The wearer of a walking exoskeleton stands in ordinary shoes on a metal foot plate. A layer is needed between the two, so that the shoe neither slips nor rattles.

- The plate's flat top is 280 mm long and 108 mm wide, with corner radii of 34 mm at the toe and 44 mm at the heel.
- Parts of its edge turn upward at the heel and on both sides. The bends begin at that outline or just outside it.
- A heel shell hangs 8 mm above the plate; the layer must pass under it.
- Load: up to 1,000 N from one shoe, at every step.
- Wet soles, grit and disinfectant.
- Left and right plates are mirror images. Both feet together need 200 a year.

Grip and quiet under a shoe call for rubber, and a flat layer can simply be cut from sheet and bonded down.

The outline follows the plate 2 mm inside its edge: 276 × 104 mm, with radii of 32 mm at the toe and 42 mm at the heel. That keeps the rubber off the bends, where it would lift and peel.

A thickness of 3 mm over the ribs raises the shoe little and leaves 5 mm under the heel shell. The load is spread by shoe and plate, so the sheet needs no ribs for strength.

For grip it does need them, as a wet sole can slip on smooth rubber. The sheet is therefore fine-ribbed rubber: 2 mm solid, with ribs on top that are 1 mm high and 1.5 mm wide, one every 3 mm. They run across the foot, so that water drains to the sides.

The shape is the same on both sides of its long axis. One piece therefore fits either foot, and the firm stocks a single spare.

The model, in CadQuery:

```python
"""Insole."""

import cadquery as cq

FOOT_W = 108
HEEL_Y = 72
TOE_Y = -208
HEEL_R = 44
TOE_R = 34
INSOLE_T = 3  # over the ribs
GROOVE_W = 1.5
GROOVE_H = 1
GROOVE_PITCH = 3
GROOVES = 91

INSET = 2
MID_Y = (HEEL_Y + TOE_Y) / 2


def sole(inset=0):
    return (
        cq.Workplane("XY", origin=(0, MID_Y, 0))
        .box(FOOT_W - 2 * inset, HEEL_Y - TOE_Y - 2 * inset, INSOLE_T, centered=(True, True, False))
        .faces("<Y")
        .edges("|Z")
        .fillet(TOE_R - inset)
        .faces(">Y")
        .edges("|Z")
        .fillet(HEEL_R - inset)
    )


def grooves():
    """Between the ribs, across the foot and open at both sides, so that water drains."""
    return (
        cq.Workplane("XY", origin=(0, MID_Y, INSOLE_T - GROOVE_H))
        .rarray(1, GROOVE_PITCH, 1, GROOVES)
        .rect(FOOT_W, GROOVE_W)
        .extrude(GROOVE_H)
    )


result = sole(INSET).cut(grooves())
```
